A small drone turns each propeller through one 7:1 gear stage. Please design the large wheel.

Its pinion is brass, with 9 teeth of module 0.35, 20 degrees, shifted +0.4, at 12.6 mm centres. Its tip circle is 4.04 mm and its root circle 2.45 mm. Measured up from the lower end of the rotor shaft, the pinion spans 0.3 to 3.9 mm, and the motor's seat closes the space above 3.9 mm. The body's floor lies 2.8 mm below the shaft's end. The shaft is 1.5 mm steel, knurled at this end, and the wheel must not slip on it. A bronze bush faces the wheel at 6.1 mm; leave 0.25 mm there, and expect 0.6 N of upward thrust into it.

Torque is 7.8 mN m at most, at 6,000 rpm. The mesh runs dry, and the centres may come out a little wide. Four go in each aircraft, 400,000 a year.

A dry mesh against brass points to acetal, injection moulded. Seven to one from 9 teeth makes 63, shifted -0.4 to match the pinion at 12.6 mm. I lengthen the teeth to a 22.55 mm tip circle, so that contact stays continuous if the centres are a little wide; 0.1 mm remains to the pinion's root.

Tooth force is 7.8 / 11.0 = 0.71 N, so a 2 mm face is enough. It sits from 1 to 3 mm, well inside the pinion's width. The web is thinned to 0.9 mm and has five 4.6 mm holes, which save mass.

The hub is 3.8 mm across and ends at 5.85 mm, which leaves the 0.25 mm to the bush and takes the thrust. Its bore is 0.02 mm tight on the shaft and closed by a 0.9 mm floor, so pressing until the shaft bottoms sets the height. The gate goes on that floor, on the axis, and so leaves no weld line along the bore.

CAD program (build123d, mm):

```python
"""Spur gear, with z = 0 at the lower end of the rotor shaft.

GEAR_Z, SHAFT_Z and BUSH_Z count from the body's seam, 9.3 mm above that end.
"""

import math
from build123d import *

DRAFT = 2
FINE_DRAFT = 0.6  # degrees, on the hub; the bore is straight
LEAD_IN = 0.3
MODULE = 0.35
GEAR_TEETH = 63
SHIFT = 0.4
BACKLASH = 0.05
GEAR_TIP_D = 22.55
GEAR_Z, GEAR_WIDTH, GEAR_WEB, GEAR_RIM_D, GEAR_HUB_D = -8.3, 2, 0.9, 19, 3.8
GEAR_HOLES, GEAR_HOLE_D, GEAR_HOLE_R = 5, 4.6, 5.9
SHAFT_D = 1.5
SHAFT_Z = -9.3
HUB_TIGHT, BORE_FLOOR = 0.02, 0.9  # the wheel is pressed on until the shaft meets the floor of its bore
BUSH_Z = (-3.2, 10.9)
END_PLAY = 0.25  # between the hub and the bush
GEAR_HUB_TOP = BUSH_Z[0] - END_PLAY


def tan(degrees):
    return math.tan(math.radians(degrees))


def cone(d, z0, z1, draft=FINE_DRAFT, mode=Mode.ADD):
    """A round feature, d across at z0, that narrows toward z1 by its draft."""
    r0, r1 = d / 2, d / 2 - abs(z1 - z0) * tan(draft)
    plane = Plane((0, 0, z0), z_dir=(0, 0, z1 - z0))
    add(Solid.make_cone(r0, r1, abs(z1 - z0), plane) if draft else Solid.make_cylinder(r0, abs(z1 - z0), plane), mode=mode)


def gear_outline(teeth, shift, tip_d):
    """Involute teeth of 20 degrees, the first on +x."""
    pressure, pitch = math.radians(20), MODULE * teeth / 2
    base, tip, root = pitch * math.cos(pressure), tip_d / 2, pitch - MODULE * (1.4 - shift)
    involute = lambda angle: math.tan(angle) - angle
    half = lambda r: math.degrees((MODULE * (math.pi / 2 + 2 * shift * math.tan(pressure)) - BACKLASH) / (2 * pitch) + involute(pressure) - involute(math.acos(min(base / r, 1))))
    foot = max(base, root)
    edges = []
    for k in range(teeth):
        at = lambda r, side, step=0: Vector(r, 0).rotate(Axis.Z, 360 * (k + step) / teeth + side * half(r))
        for side in (-1, 1):
            edges.append(Edge.make_three_point_arc(at(foot, side), at((foot + tip) / 2, side), at(tip, side)))
            if root < foot:
                edges.append(Edge.make_line(at(root, side), at(foot, side)))
        edges += [Edge.make_three_point_arc(at(tip, -1), at(tip, 0), at(tip, 1)), Edge.make_three_point_arc(at(root, 1), at(root, 0, 0.5), at(root, -1, 1))]
    return Face(Wire(edges))


low, high = GEAR_Z - SHAFT_Z, GEAR_Z + GEAR_WIDTH - SHAFT_Z
middle, rebate = (low + high) / 2, (GEAR_WIDTH - GEAR_WEB) / 2
with BuildPart() as gear:
    extrude(gear_outline(GEAR_TEETH, -SHIFT, GEAR_TIP_D).translate((0, 0, low)), GEAR_WIDTH, (0, 0, 1))
    cone(GEAR_RIM_D, low, low + rebate, 2 * DRAFT, Mode.SUBTRACT)
    cone(GEAR_RIM_D, high, high - rebate, 2 * DRAFT, Mode.SUBTRACT)
    cone(GEAR_HUB_D, middle, -BORE_FLOOR)
    cone(GEAR_HUB_D, middle, GEAR_HUB_TOP - SHAFT_Z)
    with PolarLocations(GEAR_HOLE_R, GEAR_HOLES):
        Hole(GEAR_HOLE_D / 2)
    cone(SHAFT_D - HUB_TIGHT, 0, GEAR_HUB_TOP - SHAFT_Z, 0, Mode.SUBTRACT)
    cone(SHAFT_D + 2 * LEAD_IN, GEAR_HUB_TOP - SHAFT_Z, GEAR_HUB_TOP - SHAFT_Z - 2 * LEAD_IN, 45, Mode.SUBTRACT)

result = gear.part
```
